- Bears the upper run of a rotary cable chain where that run is long and would sag.
- Datum: the joint's vertical axis; bearings anticlockwise from the front; heights from the mounting face under the base.
- Chain: 74 wide on radius 197. The upper run's underside is at 224, and it slides on and off the shelf as the joint turns.
- The chain's bend sweeps from 230° through 0° to 90°; the shelf must stay out of that.
- Room: between a turning reducer of radius 148 and a drum of inner radius 245.
- Three posts with M6 threads, tops at 214: radius 200 at 112°, 225 at 138°, 168 at 190°.
- Load: a few kilograms of chain and leads.
- 200 a year, in a closed, dry well.

The chain runs on a circle, so the shelf is an arc too, from radius 156 to 240. The chain covers 160 to 234, which leaves a few millimetres of shelf on either side. The arc spans 105° to 220° and, with its turned ends, stays clear of the travelling bend.

I cut it from 5 mm S235 by laser; that is stiff enough to stand on three posts without ribs. Its top comes to 219, 5 mm under the run's true level, so it catches the sag and doesn't lift the chain.

A bare edge would snag the links as they slide on. Both ends are therefore folded down, to 30 mm below the top face, and the chain meets a rounded bend. For the same reason the three M6 screws are countersunk.

The part in build123d (millimetres):

```python
"""Loop shelf. About the joint's vertical axis, with x to the front; z = 0 is its underside, on the posts' tops, 214 above the base's mounting face. Its ends are turned down, to lead the chain on."""

import math
from build123d import *

CLEAR = {3: 3.4, 4: 4.5, 5: 5.5, 6: 6.6, 8: 9, 10: 11, 12: 13.5, 16: 17.5, 20: 22}
FLAT_HEAD = {5: 11.2, 6: 13.4}  # ISO 10642
GLIDE_R, GLIDE_ARC, GLIDE_T, GLIDE_LIP = (156, 240), (105, 220), 5, 30  # the shelf that bears the upper run where it is long
POSTS = ((200, 112), (225, 138), (168, 190))
Z = Vector(0, 0, 1)


def polar(r, angle):
    return r * math.cos(math.radians(angle)), r * math.sin(math.radians(angle))


def on(place, points, z=0):
    return [place * Pos(u, v, z) for u, v in points]


def outline(points, radii=()):
    """A flat shape through points; radii round its corners in turn."""
    corners = [Vector(p) for p in points]
    if sum(a.cross(b).Z for a, b in zip(corners, corners[1:] + corners[:1])) < 0:
        corners.reverse()
    with BuildSketch() as shape:
        with BuildLine():
            Polyline(corners, close=True)
        make_face()
        for point, radius in zip(points, radii):
            if radius:
                fillet(shape.vertices().sort_by_distance(Vector(point))[0], radius)
    return shape.face()


def folded(line, t):
    """The section of sheet t thick whose middle follows line, with square bends of inner radius t."""
    ways = [(Vector(b) - Vector(a)).normalized() for a, b in zip(line, line[1:])]
    sides = [Z.cross(w) * (t / 2) for w in ways]
    shifts = [sides[0], *(a + b for a, b in zip(sides, sides[1:])), sides[-1]]
    lefts = [a.cross(b).Z > 0 for a, b in zip(ways, ways[1:])]
    points = [Vector(p) + s for p, s in zip(line, shifts)] + [Vector(p) - s for p, s in zip(line, shifts)][::-1]
    return outline(points, [0, *(t if left else 2 * t for left in lefts), 0, 0, *(2 * t if left else t for left in lefts[::-1])])


POST_HOLES = [polar(*post) for post in POSTS]

(inner, outer), (start, end), mid = GLIDE_R, GLIDE_ARC, GLIDE_T / 2
with BuildPart() as shelf:
    with BuildSketch():
        with BuildLine():
            for r in GLIDE_R:
                CenterArc((0, 0), r, start, end - start)
            for bearing in GLIDE_ARC:
                Line(polar(inner, bearing), polar(outer, bearing))
        make_face()
    extrude(amount=GLIDE_T, dir=Z)
    for bearing, reach in ((start, -2 * GLIDE_T), (end, 2 * GLIDE_T)):
        lip = Plane.YZ.offset(inner) * folded([(0, mid), (reach, mid), (reach, GLIDE_T - GLIDE_LIP)], GLIDE_T)
        extrude(Rot(0, 0, bearing) * lip, outer - inner, dir=polar(1, bearing))
    with Locations(on(Location(), POST_HOLES, GLIDE_T)):
        CounterSinkHole(CLEAR[6] / 2, FLAT_HEAD[6] / 2, GLIDE_T, 90)

result = shelf.part
```
